Each main lifting ram of a forklift stands on a foot on the outside of the fixed mast rail. The datum is the ram's axis at the height of its seat.

- Ram: 75 mm barrel with a flat end and a central M12 thread, 24 mm deep. It needs to be kept from lifting off.
- It presses down with up to 65 kN.
- The rail's flat outer face is 73 mm inboard of the axis, and runs 75 mm fore and aft of it.
- A flank plate covers the rail's face from 50 mm behind the axis rearward.
- Below the seat there is 57 mm of free height on the left side, above a sensor's cover.
- Left and right feet should be one part.
- 300 a year.

The ram stands 73 mm off the rail, so its 65 kN makes 4.7 kN m at the weld. The flank plate limits the weld toward the rear, so I start 48 mm behind the axis and run 63 mm ahead of it. On that 111 mm width, a 40 mm plate sees 4.7 kN m / (111 × 40² / 6) = 160 MPa. A 30 mm plate would see 285 MPa, too near the yield of S355 for a part loaded at every lift. The 40 mm fit into the 57 mm of height.

Outward the plate tapers to 80 mm, just enough for the 75 mm barrel, and its tip is rounded by 25 mm.

One 13.5 mm hole on the axis takes an M12 screw from below. The screw only keeps the barrel in place, as the load presses straight on the plate.

The foot is cut from plate and drilled. Both faces are alike, so turned over it fits the other side.

CAD program (build123d, mm):

```python
"""Cylinder foot, drawn for the right side: x runs outward, y forward and z up.

The ram's axis stands at x = 548, y = 1385, and its seat is the upper face, z = 40.
"""

from build123d import *

RAIL_Y = 1385
RAIL_FLANGE = 48
STAGE_X = [475 - (RAIL_FLANGE + 4) * k for k in range(5)]  # outer faces of the four stages and of the carriage
OUTER_X = STAGE_X[0]
COLLAR_T = 40
MAIN_X = 548
CLEAR = {3: 3.4, 4: 4.5, 5: 5.5, 6: 6.6, 8: 9, 10: 11, 12: 13.5, 14: 15.5, 16: 17.5, 20: 22}
PLAN = Plane.XY
CUT = Mode.SUBTRACT


def outline(plane, *corners):
    """A closed outline through corners (u, v), or (u, v, radius) where they are round."""
    with BuildSketch(plane) as sketch:
        Polygon(*[corner[:2] for corner in corners], align=None)
        for u, v, radius in [corner for corner in corners if len(corner) > 2]:
            fillet(sketch.vertices().sort_by_distance((u, v, 0))[0], radius)
    return sketch.sketch


def circles(plane, d, *centres):
    with BuildSketch(plane) as sketch:
        with Locations(*centres):
            Circle(d / 2)
    return sketch.sketch


with BuildPart() as p:
    extrude(outline(PLAN, (OUTER_X, 1337), (MAIN_X + 38, 1345, 25), (MAIN_X + 38, 1425, 25), (OUTER_X, 1448)), COLLAR_T)
    extrude(circles(PLAN, CLEAR[12], (MAIN_X, RAIL_Y)), COLLAR_T, mode=CUT)

result = p.part
```
